Background: a robot's upper arm is two flat side plates with a motor at each end. This part joins the lower motor, its reducer and both plates.

Datum: the face toward the reducer, z = 0, on the arm's axis; the motor lies at negative z.
- Reducer side: a spigot 49.96 mm across and 1.4 long. Eight M3 screws on a 68 mm circle at -60, -30, 0, 30, 120, 150, 180 and 210 degrees. The reducer is 76 mm across.
- Motor: face at z = -6, 57 mm square, pilot 38.1 x 1.6, four M4 screws on a 47.14 mm square.
- Side plates: 37 mm wide, inner faces at y = ±34. Each has four M4 screw holes at z = -10.5, x = ±4.7 and ±14.1, and two 3 mm dowels at z = -2.5, x = ±11.5.
- Loads: 22 N m of bending, 30 N m of twist at peak.
- Five a year.

The motor's face and the datum leave exactly 6 mm for a flange, too thin for a row of M4 screws from the side. So the flange, 76 mm round like the reducer, grows a lug on each side that runs back along the motor to z = -15.5. The lugs are 5 mm thick and 37 wide, less what the 76 mm round trims off their outer corners, and pass the motor with 0.5 mm. Their M4 threads go right through.

The part is milled from 6061 in one piece, so that the plates' seats, flats 68 mm apart, stay true to the two pilot bores. Those are 50 mm from the reducer's side, 1.6 deep, and 38.1 from the motor's.

The dowels sit in the flange itself, 3 mm deep. Their holes are reamed together with the plates. With the screws' grip, the dowels take the twist: 30 / 0.068 = 441 N across each plate, or 220 N a dowel. The plate's other dowels are 168 mm away, so each end also holds 441 x 0.168 / 2 = 37 N m in the plate's plane, and the bending can add 22 / 2 = 11. Of these 48 N m the outer two M4 screws, at 3 kN each and a friction of 0.15, grip 2 x 450 x 0.0141 = 13. The other 35, over the 23 mm between the dowels, put 1.5 kN on each along the arm. On the 2.4 mm of hole between the chamfers that is about 215 MPa, and 6061-T6 yields at 276: it holds, as long as the screws are tight. The wall between these holes and the datum is only 1 mm and would yield alone; what is screwed to that face backs it. All motor and reducer threads run through the flange, two of the reducer's partly into a lug.

The model, in build123d:

```python
"""Roll mount."""

import math
from typing import NamedTuple
from build123d import *

CLEVIS_CLOCKING = -15  # the elbow's axis to the spine plates
ROLL_SEAT = 107
SPACER_T = 4
LOWER_MOUNT_T = 6
LUG_IN, LUG_OUT = 29, 34
SPINE_W = 37
SPINE_L = 179
SPINE_MID = 197.5
SPINE_SCREW_Z, SPINE_DOWEL_Z, SPINE_DOWEL_X, SPINE_PITCH = 76, 84, 11.5, 9.4


class Servo(NamedTuple):
    frame: float
    length: float
    holes: float
    screw: float
    pilot: float
    flange: float
    corner: float
    outlets: tuple
    boot: float


class Reducer(NamedTuple):
    flange_t: float
    body: float
    body_end: float
    out_z: float
    out_d: float
    out_circle: float
    out_screw: float
    out_pilot: float
    pilot: float


LARGE = Servo(57, 82, 47.14, 4, 38.1, 6, 3.5, (34, 68), 6)  # NEMA 23
FLAT, FLAT_D, FLAT_CIRCLE = Reducer(9, 60, 15, 17, 46, 32, 4, 20, 50), 76, 68  # flat size 17
LEAD_IN = 0.3
Y = Vector(0, 1, 0)
Z = Vector(0, 0, 1)
PITCH = {2: 0.4, 2.5: 0.45, 3: 0.5, 4: 0.7, 5: 0.8, 6: 1, 8: 1.25}
CLEARANCE = {2: 2.4, 2.5: 2.9, 3: 3.4, 4: 4.5, 5: 5.5, 6: 6.6, 8: 8.4}
CAP_HEAD = {2: 3.8, 2.5: 4.5, 3: 5.5, 4: 7, 5: 8.5, 6: 10}
CUT = Mode.SUBTRACT


class Holes(NamedTuple):
    """Like holes that open toward out. kind: drill, tap, ream, bore (a bearing's or pilot's seat) or recess."""
    kind: str
    d: float
    out: Vector
    at: list
    depth: float
    blind: bool = False
    sink: float = 0  # countersink or lead-in, across
    head: tuple = (0, 0)  # counterbore, across and deep
    rise: float = 0  # metal that stands above the mouth


def sin(degrees):
    return math.sin(math.radians(degrees))


def cos(degrees):
    return math.cos(math.radians(degrees))


def tan(degrees):
    return math.tan(math.radians(degrees))


def polar(radius, angle):
    return radius * cos(angle), radius * sin(angle)


def circle_of(d, angles, z=0):
    return [(*polar(d / 2, a), z) for a in angles]


def corners(x, y, z=0):
    return [(i * x, j * y, z) for i in (-1, 1) for j in (-1, 1)]


def tapped(d, out, at, depth, blind=False):
    return Holes("tap", d, out, at, depth, blind)


def clear(d, out, at, depth, sunk=0, rise=0):
    return Holes("drill", CLEARANCE[d], out, at, depth, head=(CAP_HEAD[d] + 0.5, sunk) if sunk else (0, 0), rise=rise)


def seat(d, out, at, depth, blind=False, lead=0.4):
    return Holes("bore", d, out, [at], depth, blind, sink=d + 2 * lead if lead else 0)


def reamed(d, out, at, depth, blind=False):
    return Holes("ream", d, out, at, depth, blind, sink=round(d, 1) + 2 * LEAD_IN)


def pilot_depth(holes):
    """How deep the drill's full diameter goes."""
    return holes.depth + {"tap": 1.6 * PITCH.get(holes.d, 0), "ream": 0.6}.get(holes.kind, 0) * holes.blind


def pilot_d(holes):
    return holes.d - {"tap": PITCH.get(holes.d, 0), "ream": 0.2}.get(holes.kind, 0)


def section(points):
    """A half section in the XZ plane from (radius, z) corners; a third number chamfers that corner."""
    path = []
    for before, (r, z, *edge), after in zip([points[-1], *points], points, [*points[1:], points[0]]):
        here = Vector(r, 0, z)
        path += [here + (Vector(p[0], 0, p[1]) - here).normalized() * edge[0] for p in (before, after)] if edge else [here]
    return Face(Wire.make_polygon(path))


def drill(*patterns):
    """Cuts hole patterns from the part that is being built."""
    for holes in patterns:
        r, (head, sunk), top = holes.d / 2, holes.head, holes.rise
        mouth = [(head / 2, top), (head / 2, -sunk), (r, -sunk)] if head else [(r, top)]
        if holes.sink:
            mouth = [(holes.sink / 2, 0), (r, r - holes.sink / 2)]
        end = [(r, -holes.depth), (0, -holes.depth)]
        if holes.blind and holes.kind in ("tap", "ream", "drill"):
            core, deep = pilot_d(holes) / 2, pilot_depth(holes)
            end = [*dict.fromkeys([(r, -holes.depth), (core, -holes.depth), (core, -deep)]), (0, -deep - core / tan(59))]
        cutter = Solid.revolve(section([(0, top), *mouth, *end]), 360, Axis.Z)
        with Locations(*[Plane(origin=p, z_dir=holes.out).location for p in holes.at]):
            add(cutter, mode=CUT)


def at_z(points, z):
    return [(x, y, z) for x, y, *_ in points]


def servo_holes(motor):
    return clear(motor.screw, -Z, corners(motor.holes / 2, motor.holes / 2, -motor.flange), motor.flange)


CLEVIS_SCREWS = [a + b for a in (-45, -15, 15, 45) for b in (0, 180)]
RING_SCREWS = [a + CLEVIS_CLOCKING for a in CLEVIS_SCREWS]
SPINE_SCREW_X = [k * SPINE_PITCH for k in (-1.5, -0.5, 0.5, 1.5)]
LOWER_MIDDLE = ROLL_SEAT + SPACER_T - SPINE_MID


def mount_holes(thickness, middle):
    sides = [holes for s in (-1, 1) for holes in (
        tapped(4, Y * s, [(x, s * LUG_OUT, middle + SPINE_SCREW_Z) for x in SPINE_SCREW_X], LUG_OUT - LUG_IN),
        reamed(3, Y * s, [(x * SPINE_DOWEL_X, s * LUG_OUT, middle + SPINE_DOWEL_Z) for x in (-1, 1)], LUG_OUT - LUG_IN if middle + SPINE_DOWEL_Z < -thickness else 3, middle + SPINE_DOWEL_Z > -thickness))]
    return [seat(FLAT.pilot, Z, (0, 0, 0), 1.6, True, 0.3), seat(LARGE.pilot, -Z, (0, 0, -thickness), thickness - 1.6),
            tapped(3, Z, circle_of(FLAT_CIRCLE, RING_SCREWS), 6.4, True), tapped(4, Z, at_z(servo_holes(LARGE).at, 0), thickness), *sides]


d = FLAT_D
thickness = LOWER_MOUNT_T
middle = LOWER_MIDDLE

with BuildPart() as flange:
    with BuildSketch():
        Circle(d / 2)
    extrude(amount=-thickness)
    with BuildSketch(Plane.XY.offset(-thickness)):
        with Locations((0, (LUG_IN + LUG_OUT) / 2), (0, -(LUG_IN + LUG_OUT) / 2)):
            Rectangle(SPINE_W, LUG_OUT - LUG_IN)
        Circle(d / 2, mode=Mode.INTERSECT)
    extrude(amount=middle + SPINE_SCREW_Z - 5 + thickness)
    with BuildSketch(Plane.XY.offset(middle + SPINE_L / 2)):  # seats of the spine plates
        Rectangle(d, d + 2)
        Rectangle(d, 2 * LUG_OUT, mode=CUT)
    extrude(amount=-30, mode=CUT)
    drill(*mount_holes(thickness, middle))

result = flange.part
```
